When a robot's deck rises under a parked cart, two of these pins centre the cart and then hold it against up to 300 N in braking. Each enters a 32.6 mm wide opening in the cart's 1.9 mm steel plate, which comes to rest 15 mm above the deck. The cart may stand up to 12.7 mm off at the pin. With the deck lowered, the plate's underside is 47 mm above it, and the robot must drive out with at least 10 mm to spare. The deck is a 3 mm sheet on a 12.7 mm aluminium frame. Yearly need: 120.

Height is the tight point: 47 mm less 10 mm leaves 37 mm, and I use 33 mm. The body is 32 mm across, so the cart has 0.3 mm of play each side. Its straight part is 19 mm high and passes the plate's top by 2.1 mm. Above it a 45 degree nose, 14 mm high, narrows to 4 mm. It catches an opening that is 16.3 − 2 = 14.3 mm off, against the 12.7 mm asked.

An M10 stem, 14 mm long, goes through the sheet into the frame, and the wide shoulder pulls down on the deck. Even if the shoulder took nothing, 300 N at 19 mm would put about 120 MPa in the 7.8 mm relief. A 5 mm cross hole takes a tommy bar, so no flats are needed. Turned C45 stands the sliding plate.

The part in FreeCAD (millimetres):

```python
"""Locating pin."""

import FreeCAD as App
import Part
from FreeCAD import Vector

PIN_D = 32
PIN_H = 33
PIN_STEM = 14
TOMMY_D = 5
TOMMY_Z = 6
PIN_CONE = 14  # it gathers 14.3; a cart that stands 10 mm and 1 degree off needs 12.7


def spin(profile):
    """A half section of (radius, z) points, turned about z."""
    points = [Vector(x, 0, z) for x, z in profile]
    face = Part.Face(Part.makePolygon(points + points[:1]))
    return face.revolve(Vector(0, 0, 0), Vector(0, 0, 1), 360)


r = PIN_D / 2
pin = spin([(0, -PIN_STEM), (4, -PIN_STEM), (5, 1 - PIN_STEM), (5, -3), (3.9, -3), (3.9, 0), (r, 0), (r, PIN_H - PIN_CONE), (r - PIN_CONE, PIN_H), (0, PIN_H)])
pin = pin.cut(Part.makeCylinder(TOMMY_D / 2, PIN_D + 2, Vector(-r - 1, 0, TOMMY_Z), Vector(1, 0, 0)))  # for a tommy bar

result = pin.removeSplitter()
Part.show(result)
```
